Last gear and output shaft of a model servo: 0.353 N m at stall, ±77.5 degrees. Heights in mm from the lower bearing's underside.

- Bearings: 3 bore at 0-2.5; 6 bore at 11.4-13.9, lowered over the shaft from above.
- Driver: 12-tooth pinion, module 0.35, shift +0.3, 7.175 away, at 8.2-11.0. Reduction 29:12, backlash 0.035.
- Other wheels on the driver's axis: 10.42 across at 2.7-3.8, and 10.33 across at 6.6-8.2.
- Housing walls: 5.44 from the axis at the wheel.
- Horn: seats at 15.0; 23-tooth spline 5.8 across, M2.5 screw from the top; shaft end at 20 at most.
- Position sensor: acetal shaft 1.7 with flats 1.1 apart, entering 1.8 from below; no play allowed, no thrust on it.
- 100,000 a year.

Wheel, shaft, spline and sensor socket must stay in line, so they are one piece of stainless 420, metal injection moulded. The M2.5 thread is cut on a lathe. Only the wheel is hardened, which keeps the thread tough, and both journals are ground last in one holding.

The tooth force is 0.353/0.005075 = 70 N. The 29-tooth wheel has 2.6 mm of face and is 10.64 mm across, 0.12 mm inside the walls. It is cored out from below by 1.4 mm to save weight.

The stem is 3.5 mm thick and passes the 10.42 mm wheel with 0.2 mm to spare. Its shoulder rests on the lower bearing, and a collar stops 0.15 mm below the upper one, so thrust never reaches the sensor. The upper journal ends at the horn's seat.

Four ribs in the socket leave 1.07 mm for the sensor's 1.1 mm flats and so take out the play. A conical mouth leads the shaft in.

The model, in CadQuery:

```python
"""Output gear. The solid starts at the lower bearing's underside, Z = 0; HEIGHT and the constants ending in _Z count from the servo's base, 12.9 lower."""

import math
import cadquery as cq

HEIGHT = 31.1
LEAD_IN = 0.3
BREAK = 0.1
BOSS_Z = 27.6
MESH_2_FACE, MESH_3_FACE, MESH_4_FACE = 0.8, 1.6, 2.6
MODULE, WHEEL, SHIFT, BACKLASH = 0.35, 29, -0.3, 0.035
PRESSURE_ANGLE, ADDENDUM, DEDENDUM, ROOT_ARC_H = 20, 1, 1.25, 0.57  # the last three in modules; the wheels' roots blend into their flanks
WHEEL_GAP = 0.2
END_FLOAT = 0.15
THRUST_H = 0.1
RUNNING_PLAY = 0.05
WELL_Z = 15.4
HOOD_Z = 18.4
WHEEL_2_Z = HOOD_Z + THRUST_H
WHEEL_3_Z = WHEEL_2_Z + MESH_2_FACE + WHEEL_GAP
WHEEL_4_Z = WHEEL_3_Z + MESH_3_FACE + WHEEL_GAP
TRAIN_TOP_Z = WHEEL_4_Z + MESH_4_FACE
UPPER_BEARING, LOWER_BEARING = (6.0, 10.0, 2.5), (3.0, 6.0, 2.5)  # MR106 and MR63
UPPER_Z, LOWER_Z = 24.3, WELL_Z - LOWER_BEARING[2]
STEM_D, COLLAR_D, JOURNAL_PLAY = 3.5, 6.7, 0.005  # both journals are g5
COLLAR_Z = UPPER_Z - END_FLOAT
UPPER_JOURNAL_D, LOWER_JOURNAL_D = UPPER_BEARING[0] - JOURNAL_PLAY, LOWER_BEARING[0] - JOURNAL_PLAY
HORN_GAP = 0.3  # the horn seats on the end of the journal, this far above the cover
SPLINE_Z = BOSS_Z + HORN_GAP
SPLINE_TEETH, SPLINE_D, SPLINE_ROOT_D, SPLINE_FOOT, SPLINE_ANGLE, SPLINE_CHAMFER = 23, 5.8, 5.2, 0.62, 30, 0.25  # 23T servo horn spline
HORN_SCREW_D, HORN_PITCH, HORN_THREAD_L, HORN_DRILL_L, HORN_SINK_D = 2.5, 0.45, 4.5, 6.0, 3.0  # M2.5
KEY_D = 1.7
KEY_T = 1.1
KEY_DEPTH = 2.2
KEY_MOUTH_D, KEY_MOUTH_L = 2.2, 0.9
KEY_RIB_D, KEY_RIB_PITCH, KEY_BITE = 0.3, 0.8, 0.015  # it slides between four ribs, which leave it no play
WHEEL_RECESS_D = 7.2
RECESS_DRAFT = 10
RECESS_4_DEPTH = 1.4
DRILL_POINT = 118
OUTPUT_L = HEIGHT - LOWER_Z


def level(z):
    return cq.Workplane("XY", origin=(0, 0, z))


def teeth(z, module, count, shift, addendum, dedendum, backlash):
    """The outline of an involute gear with fully rounded roots; its first tooth stands on +X."""
    alpha = math.radians(PRESSURE_ANGLE)
    pitch_r = module * count / 2
    base_r, tip_r, root_r = pitch_r * math.cos(alpha), pitch_r + module * (shift + addendum), pitch_r + module * (shift - dedendum)
    thickness = module * (math.pi / 2 + 2 * shift * math.tan(alpha)) - backlash

    def half_angle(r):
        pressure = math.acos(min(base_r / r, 1))
        return thickness / 2 / pitch_r + math.tan(alpha) - alpha - math.tan(pressure) + pressure

    def point(r, a):
        return r * math.cos(a), r * math.sin(a)

    start_r = max(base_r, root_r + ROOT_ARC_H * module)
    radii = [start_r + (tip_r - start_r) * share for share in (0, 0.15, 0.4, 0.7, 1)]
    step = 2 * math.pi / count
    foot = half_angle(start_r)
    outline = level(z).moveTo(*point(start_r, -foot))
    for k in range(count):
        a = k * step
        outline = (
            outline
            .spline([point(r, a - half_angle(r)) for r in radii[1:]], includeCurrent=True)
            .threePointArc(point(tip_r, a), point(tip_r, a + half_angle(tip_r)))
            .spline([point(r, a + half_angle(r)) for r in radii[-2::-1]], includeCurrent=True)
            .threePointArc(point(root_r, a + step / 2), point(start_r, a + step - foot))
        )
    return outline.close()


def turned(*points):
    """A turned piece, from the (diameter, z) pairs of its half section."""
    return cq.Workplane("XZ").polyline([(d / 2, z) for d, z in points]).close().revolve(360, (0, 0, 0), (0, 1, 0))


def point_l(diameter):
    """The length of a drill's point."""
    return diameter / 2 / math.tan(math.radians(DRILL_POINT / 2))


def horn_spline():
    """The splined end of the shaft, chamfered at the top."""
    z, length = SPLINE_Z - LOWER_Z, HEIGHT - SPLINE_Z
    foot_r, tip_r = SPLINE_ROOT_D / 2 - BREAK, SPLINE_D / 2
    tip_w = SPLINE_FOOT - 2 * (tip_r - foot_r) * math.tan(math.radians(SPLINE_ANGLE))
    tooth = (
        level(z)
        .polyline([(foot_r, -SPLINE_FOOT / 2), (tip_r, -tip_w / 2), (tip_r, tip_w / 2), (foot_r, SPLINE_FOOT / 2)])
        .close()
        .extrude(length)
    )
    body = level(z).circle(SPLINE_ROOT_D / 2).extrude(length)
    for k in range(SPLINE_TEETH):
        body = body.union(tooth.rotate((0, 0, 0), (0, 0, 1), 360 * k / SPLINE_TEETH))
    return body.cut(turned((SPLINE_D - 2 * SPLINE_CHAMFER, OUTPUT_L), (SPLINE_D + 2 * SPLINE_CHAMFER, OUTPUT_L - 2 * SPLINE_CHAMFER),
                           (SPLINE_D + 2 * SPLINE_CHAMFER, OUTPUT_L)))


def output_body():
    """The output gear without its thread."""
    shaft = [(0, LOWER_Z), (LOWER_JOURNAL_D - LEAD_IN, LOWER_Z), (LOWER_JOURNAL_D, LOWER_Z + LEAD_IN), (LOWER_JOURNAL_D, WELL_Z),
             (STEM_D, WELL_Z), (STEM_D, TRAIN_TOP_Z), (COLLAR_D, TRAIN_TOP_Z), (COLLAR_D, COLLAR_Z), (UPPER_JOURNAL_D, COLLAR_Z),
             (UPPER_JOURNAL_D, SPLINE_Z - LEAD_IN), (SPLINE_D, SPLINE_Z), (0, SPLINE_Z)]
    # Wheel, cored out from below
    wheel_z = WHEEL_4_Z - LOWER_Z
    gear = teeth(wheel_z, MODULE, WHEEL, SHIFT, ADDENDUM, DEDENDUM, BACKLASH).extrude(MESH_4_FACE)
    gear = gear.cut(level(wheel_z).circle(WHEEL_RECESS_D / 2).extrude(RECESS_4_DEPTH, taper=RECESS_DRAFT))
    # Shaft with its two journals; the stem passes the two other wheels on the driver's axis
    gear = gear.union(turned(*[(d, z - LOWER_Z) for d, z in shaft]))
    gear = gear.union(horn_spline())
    # Keyed socket for the potentiometer's shaft; its conical mouth also ramps the ribs
    socket = (
        key(KEY_DEPTH, RUNNING_PLAY)
        .cut(
            level(0)
            .rarray(KEY_RIB_PITCH, KEY_T - 2 * KEY_BITE + KEY_RIB_D, 2, 2)
            .circle(KEY_RIB_D / 2)
            .extrude(KEY_DEPTH)
        )
    )
    mouth = turned((0, 0), (KEY_MOUTH_D, 0), (KEY_T - BREAK, KEY_MOUTH_L), (0, KEY_MOUTH_L))
    return gear.cut(socket).cut(mouth)


def key(length, play=0.0):
    """The end of the potentiometer's shaft, made larger by play."""
    return (
        level(0).circle((KEY_D + play) / 2).extrude(length)
        .intersect(level(0).rect(2 * KEY_D, KEY_T + play).extrude(length))
    )


core_d = HORN_SCREW_D - HORN_PITCH
thread_z, drill_z = OUTPUT_L - HORN_THREAD_L, OUTPUT_L - HORN_DRILL_L
# Thread for the horn screw
thread = turned((0, drill_z - point_l(core_d)), (core_d, drill_z), (core_d, thread_z), (HORN_SCREW_D, thread_z),
                (HORN_SCREW_D, OUTPUT_L - (HORN_SINK_D - HORN_SCREW_D) / 2), (HORN_SINK_D, OUTPUT_L), (0, OUTPUT_L))

result = output_body().cut(thread)
```
